The control cabinet of an outdoor circuit breaker needs one place where its protective conductors and the station's cable screens meet.

- Supports: two steel bosses on the cabinet's wall, 16 mm across and 15 mm high, tapped M5, 225 mm apart on a level line.
- Six wires of the breaker, up to 2.5 mm², arrive with M5 ring lugs 0.8 mm thick. Their screws have heads 9.5 mm across.
- Three more places, well apart from these, are for the station's own cores and screens, which are connected on site.
- Any one wire must come off without loosening another.
- Room: terminal blocks hang down to 36 mm above the line of the bosses; the wall is 375 mm deep.
- The air may be damp, at -30 to +40 °C. There is no lasting current.
- One per breaker, 300 a year.

Nine lugs that must come off singly need nine screws, so the bar has nine M5 threads in a row. Flat copper of 20 x 5 mm is sawn to 250 mm, drilled and tapped, which needs no tool of its own. Tin keeps the contact faces sound in damp air.

The thickness follows from the thread: 5 mm / 0.8 mm gives six turns, enough to tighten a lug without nuts behind the bar. An 8 mm screw comes out only about 2 mm at the back, where the bosses leave 15 mm. Even across a threaded hole, 15 x 5 = 75 mm² of copper remains, thirty times the largest of the breaker's own wires.

Six holes stand 13 mm apart, which leaves 3.5 mm between screw heads. After a gap of 60 mm come three holes at 30 mm pitch, with room for the station's lugs and for hands on site. Two 5.5 mm holes, 225 mm apart, take the screws into the bosses.

CAD program (build123d, mm):

```python
"""Earth bar."""

from build123d import *

CLEAR = {3: 3.4, 4: 4.5, 5: 5.5, 6: 6.6, 8: 9, 10: 11, 12: 13.5, 16: 17, 20: 22}
DIN_L = 250
DIN_SPAN = 225
EARTH_BAR_W = 20
EARTH_BAR_T = 5
EARTH_SCREWS = (-95, -82, -69, -56, -43, -30, 30, 60, 90)
STANDING = (Align.CENTER, Align.CENTER, Align.MIN)
CENTRE = [(0, 0)]


def boss(d, z0, z1, at=CENTRE, mode=Mode.ADD):
    with Locations(*[(x, y, z0) for x, y in at]):
        Cylinder(d / 2, z1 - z0, align=STANDING, mode=mode)


def bore(d, z0, z1, at=CENTRE):
    boss(d, z0, z1, at, Mode.SUBTRACT)


def block(xs, ys, zs, mode=Mode.ADD):
    with Locations((min(xs), min(ys), min(zs))):
        Box(*(abs(b - a) for a, b in (xs, ys, zs)), align=Align.MIN, mode=mode)


def across(width, middle=0):
    return (middle - width / 2, middle + width / 2)


with BuildPart() as bar:
    block(across(DIN_L), across(EARTH_BAR_W), (0, EARTH_BAR_T))
    bore(CLEAR[5], 0, EARTH_BAR_T, [(x, 0) for x in across(DIN_SPAN)])
    bore(5, 0, EARTH_BAR_T, [(x, 0) for x in EARTH_SCREWS])

result = bar.part
```
